Between an arcade lever's ball top and its pivot, the bare 8 mm steel shaft should be hidden by something smooth that also pushes a loose dust washer about as the lever tilts. In mm above the pivot's centre, the shaft's 9.4 mm collar ends at 7.5, the washer, with an 11.8 mm hole, lies on the panel from 18.8 to 19.8, and the ball's flat underside is at 42.3, where it must tighten against the shaft and nothing else. Fingers touch the part; 3,000 a year.

A plain tube does it. It stands on the collar and is 34.3 mm long, which leaves 0.5 mm under the ball, so the ball seats on the shaft's shoulder and the tube stays free to turn.

The bore starts at 8.2 mm, 0.1 mm clear of the shaft all round, and is smaller than the collar, so the tube can't slip past it. Outside it grows from 10.7 mm at the foot to 11.4 mm at the top. Both surfaces widen upward by 0.6 degrees, which lets the moulding leave its core and cavity and keeps the wall at an even 1.25 mm.

Where the washer lies the tube is about 10.9 mm across. The washer follows it with 0.4 mm of play a side and doesn't bind when the tube leans.

Black ABS is cheap, moulds with a smooth skin and carries next to no load here.

CAD program (CadQuery, mm):

```python
"""Shaft cover, drawn upward from its foot: z = 0 is the collar's top, 7.5 mm above the pivot's centre."""

from math import radians, tan
import cadquery as cq

STEEL = 1.9
COVER_T = 2
DRAFT = 0.6
SLOPE = tan(radians(DRAFT))
BRACKET_H = 9
BODY_TOP = 4
UPPER_D = 8
COLLAR_TOP = 7.5
BALL_CLEAR = 23.5
SLEEVE_D = 10.7
SLEEVE_PLAY = 0.5
PIVOT_Z = -STEEL - BRACKET_H - STEEL - BODY_TOP
SHOULDER_Z = COVER_T + BALL_CLEAR - PIVOT_Z

length = SHOULDER_Z - COLLAR_TOP - SLEEVE_PLAY
sleeve = (
    cq.Workplane("XZ")
    .polyline([
        (UPPER_D / 2 + 0.1, 0),
        (SLEEVE_D / 2, 0),
        (SLEEVE_D / 2 + length * SLOPE, length),
        (UPPER_D / 2 + 0.1 + length * SLOPE, length),
    ])
    .close()
    .revolve(360, (0, 0, 0), (0, 1, 0))
)

result = sleeve
```
